To move a 520 kg wafer cabinet, riggers take off its upper side skins and screw in four M12 swivel hoist rings, each of which needs an anchorage on the outer face of a top frame tube. The tube is 75 mm square with a 3 mm wall and 9 mm edge radii; the anchorage is centred on its height, 460 mm ahead of or behind the cabinet's middle, a foam strip on the same face begins 21.5 mm above that centre, and the skin, when back on, leaves 58 mm outward. The slings pull straight up from a spreader, two of the four points may carry the whole weight, 2,550 N each, and 240 pieces are made a year.

A 3 mm tube wall holds less than two turns of an M12 thread, so the thread needs a body of its own. This is a round boss of S235, turned from bar, tapped M12 and welded to the tube, then powder-coated with the frame.

It is 22 mm long and threaded throughout, which gives the ring's screw up to 1.8 diameters. The tube's wall behind it is not drilled, so the tube stays closed. The ring's screw may therefore stand out 21 mm at most: a longer one meets the wall before the ring seats, and must not be used. With the skin back on, 36 mm remain in front of the boss, and it can stay where it is.

The ring pulls across the boss's axis, at least 22 mm from the tube: 2,550 N x 0.022 m = 56 N m or more at the weld. A diameter of 40 mm spreads this over the thin wall. The tube's flat is 75 - 2 x 9 = 57 mm high, so 8.5 mm remain above and below for the weld. The boss itself passes the foam strip with 1.5 mm to spare, but a 3 mm fillet reaches 1.5 mm past the strip's lower edge: the strip, which is glued on after coating, is cut back 2 mm there.

The part in CadQuery (millimetres):

```python
"""Lifting boss. Takes an M12 swivel hoist ring while the upper side skins are off.
It is welded to the tube's outer face at z = 0, and z points outward"""

import cadquery as cq

thread, r, high = 12, 20, 22
boss = (
    cq.Workplane("XY")
    .circle(r)
    .extrude(high)
    .faces(">Z")
    .chamfer(1)
    .faces(">Z")
    .workplane()
    .hole(thread)
)

result = boss
```
